**Purpose.** At the rear corners of a toy car's roof, builders want a stud that faces forward, so that they can attach small trim upright.

**Surroundings,** from the centre of the last roof stud, at the top of the brick:
- The roof stud is 4.8 mm across and 1.7 mm high; the brick ends 3.9 mm aft of it.
- An aerial block passes 1.85 mm above the brick. It covers the area inboard of the stud's centre and forward of a line 0.25 mm ahead of it.
- The trim is up to 3.2 mm thick and 7.8 mm square, and must fit between the new stud's face and the aerial block.

**Use.** Pressed on and pulled off by hand; may be knocked with 5 N at its top. Needed: 100,000 a year.

An L-shaped piece answers this: a thin foot on the roof stud and an upright behind it. I mould it in ABS for the stud grip.

The foot is 1.7 mm thick, which passes under the aerial block with 0.15 mm to spare. At that thickness it can't have a roof, so a 4.76 mm hole goes right through and the stud ends flush with it.

The upright starts 4.1 mm aft, just past the end of the brick. Trim of 3.2 mm then reaches forward to 0.9 mm, still 1.15 mm short of the aerial block. To pass over the 1.7 mm stud it needs 4.9 mm, though, and only 4.35 mm is free; the foot can't be lifted past the block either. So bracket and trim must go on before the aerial block, and the block must come off before them. The upright is 2.4 mm thick and 9.8 mm high, with its stud centred at 5.9 mm, so 7.8 mm trim clears the foot.

The weak place is the foot beside its hole. A 5 N knock at the top gives about 45 N mm there and 36 MPa, close to the yield of ABS, so this must be tested.

CAD program (CadQuery, mm):

```python
"""Bracket. A thin foot on one stud, and an upright whose stud faces -x."""

import cadquery as cq

PITCH = 8
BEAM_T = 7.8
FACE = BEAM_T / 2
DRAFT = 0.7
STUD_D = 4.8
STUD_H = 1.7
STUD_SEAT = 4.76
BRICK_H = 9.6

upright = cq.Workplane("XY", origin=(PITCH / 2 + 0.1, 0, 0)).box(
    2.4, BEAM_T, BRICK_H + 0.2, centered=(False, True, False)
)
foot = (
    cq.Workplane("ZY", origin=(PITCH / 2 + 0.1, 0, STUD_H / 2))
    .rect(STUD_H, BEAM_T)
    .extrude(PITCH, taper=DRAFT)
)
seat = cq.Workplane("XY").circle(STUD_SEAT / 2).extrude(STUD_H, both=True)
stud = (
    cq.Workplane("ZY", origin=(PITCH / 2 + 0.1, 0, BRICK_H + 0.2 - FACE))
    .circle(STUD_D / 2)
    .extrude(STUD_H)
)

result = upright.union(foot).cut(seat).union(stud)
```
